- Keeps a pair of ball bearings down in the platform of a picking robot.
- Datum: the top face of the bearings' outer rings, z = 0, and their axis.
- Outer ring: 37 mm outside; only the outermost 2 mm of its face may be touched.
- Inside it turns a nut, 32 mm across, up to z = 3.
- The bearings lie in a 37 mm bore, which opens into a round well 56 mm across. The well's floor is at z = -0.6 and its rim at z = 8.5. In the floor are three M3 threads on a 47 mm circle, at 60°, 180° and 300°.
- The rings must be held firmly even if the pair is 0.5 mm under its height.
- Upward load from the tool: 150 N, reversing at every pick.
- 150 a year.

A flat ring does this job, and at 150 a year a laser cuts it with no tool to pay for.

The bore is 34 mm. It touches just the outer 1.5 mm of the bearing's ring and passes the turning nut with 1 mm all round. The outside is 55 mm, 0.5 mm clear of the well. Three 3.4 mm holes match the threads.

The ring rests on the bearings and not on the floor, so the screws pull it down over a gap of 0.1 to 0.6 mm. It has to stay springy and not take a set, hence 7075 and not a softer grade. At 3 mm thick, with M3 heads on it, the stack ends at z = 6, below the well's rim. Each screw sees only 50 N of the tool's load. The ring is anodised.

CAD program (OpenSCAD, mm):

```openscad
// Bearing retainer.

$fn = 96;

clearance_m3 = 3.4;
nose_lip_d = 34;
retainer_d = 55;
retainer_t = 3;
retainer_pcd = 47;
retainer_angle = 60;
retainer_screws = 3;

module circle_of(pcd, count, start = 0) {
    for (k = [0 : count - 1])
        rotate(start + k * 360 / count)
            translate([pcd / 2, 0])
                children();
}

linear_extrude(height = retainer_t)
    difference() {
        circle(d = retainer_d);
        circle(d = nose_lip_d);
        circle_of(retainer_pcd, retainer_screws, retainer_angle)
            circle(d = clearance_m3);
    }
```
